- Job: joins the two legs of a walking exoskeleton behind the patient, and lets the hip width be set by hand.
- Datum: middle of the beam's length, on the axis of the bars; x across, y up, z along.
- Two bars, 44 (x) by 24 (y), slide in from the ends, centred on the axis. Their tips move between 2 and 100 mm from the middle.
- A hand lever clamps each bar: its washer bears on the bar at y = 12, and its M6 stud, 32 long, passes down through the bar at x = -10, z = ±128.
- A 3 mm cover plate lies on top, with M4 holes at x = ±26 and z = ±12, ±60, ±110, ±146. It also has a cable slot, 15.6 (x) by 188 (z), with its middle at x = 11, z = 0, and a 17 mm hole round each lever's washer.
- Two blocks carry the beam from below at y = -20, with M5 screws at x = ±26, z = ±89.
- Loads: 52 N m of twist from end to end at each step; 147 N m from either end into its block in rising.
- Room: 312 mm between the legs.
- Indoors, wiped down; 100 a year.

The beam must guide two bars closely and resist twist. I mill a trough from 6061-T6 flat bar, 60 x 32.1 x 308 mm, with a channel 44.2 wide. The cover plate closes it into a box. Near the ends, 147 N m then give about 147,000 / (2 x 1,543 x 3.04) = 16 MPa in the plate, and about four times that, 63 MPa, at the edge of a lever's hole. 6061-T6 yields at about 240 MPa, so a stronger alloy isn't needed.

The walls are 7.9 thick because they hold the M4 and M5 threads. The floor is 8 thick, which gives each lever's stud 8 mm of thread.

Between the blocks only the 52 N m pass, so the metal comes out there: a 38 x 168 window in the floor, and side pockets 4.5 deep that leave 3.4 of wall. The M4 threads stop 8.2 deep, so that the drill stays above those pockets. The window opens the box below, and the plate's cable slot opens it above; the stress at the corners of both is to be tested. Black anodising protects the sliding faces.

The model, in FreeCAD:

```python
"""Pelvis beam."""

import math
import FreeCAD as App
import Part
from FreeCAD import Vector

PITCH = {3: 0.5, 4: 0.7, 5: 0.8, 6: 1, 8: 1.25, 12: 1.75}
SHEET = 3.04
SLIDE_PLAY = 0.2
BEAM_W = 60
BEAM_HALF = 154
BEAM_FLOOR = 8
BEAM_CAM = (-10, 128)
SLIDER_W = 44
SLIDER_H = 24
LID_SCREWS = [(x, z) for x in (-26, 26) for z in (-146, -110, -60, -12, 12, 60, 110, 146)]
LID_THREAD = 8.2  # the drill's point stays above the beam's side pockets
SADDLE_T = 16
SADDLE_SCREWS = (-26, 26)
BACK_HALF = 100
BACK_INSIDE = BACK_HALF - SHEET


def box(x0, x1, y0, y1, z0, z1):
    return Part.makeBox(x1 - x0, y1 - y0, z1 - z0, Vector(x0, y0, z0))


def rounded(block, depth, radius):
    """A block with its four edges of length depth rounded."""
    return block.makeFillet(radius, [e for e in block.Edges if abs(e.Length - depth) < 1e-6])


def tapped(size, face, end, spots, blind=False):
    """Threads along y from face to end, at (x, z) spots; a blind one is drilled three pitches deeper."""
    way = Vector(0, end - face, 0)
    holes = [Part.makeCylinder(size / 2, abs(end - face), Vector(x, face, z), way) for x, z in spots]
    if blind:
        drill = round(size - PITCH[size] + 0.01, 1)
        holes += [Part.makeCylinder(drill / 2, 3 * PITCH[size], Vector(x, end, z), way) for x, z in spots]
    return holes


BEAM_TOP, BEAM_UNDER = SLIDER_H / 2 + SLIDE_PLAY / 2, SLIDER_H / 2 + BEAM_FLOOR
SADDLE_Z = BACK_INSIDE - SADDLE_T / 2

beam = box(-BEAM_W / 2, BEAM_W / 2, -BEAM_UNDER, BEAM_TOP, -BEAM_HALF, BEAM_HALF)
beam = beam.cut(box(-(SLIDER_W + SLIDE_PLAY) / 2, (SLIDER_W + SLIDE_PLAY) / 2, -SLIDER_H / 2, BEAM_TOP, -BEAM_HALF, BEAM_HALF))
beam = beam.cut(rounded(box(-19, 19, -BEAM_UNDER, 0, -84, 84), BEAM_UNDER, 8))  # lightening
for x in (-BEAM_W / 2, BEAM_W / 2 - 4.5):
    beam = beam.cut(rounded(box(x, x + 4.5, -15, 0, -80, 80), 4.5, 7))
beam = beam.cut(tapped(4, BEAM_TOP, BEAM_TOP - LID_THREAD, LID_SCREWS, blind=True))
beam = beam.cut(tapped(6, -SLIDER_H / 2, -BEAM_UNDER, [(BEAM_CAM[0], way * BEAM_CAM[1]) for way in (-1, 1)]))
beam = beam.cut(tapped(5, -BEAM_UNDER, 13 - BEAM_UNDER, [(x, way * SADDLE_Z) for x in SADDLE_SCREWS for way in (-1, 1)], blind=True))

result = beam.removeSplitter()
Part.show(result)
```
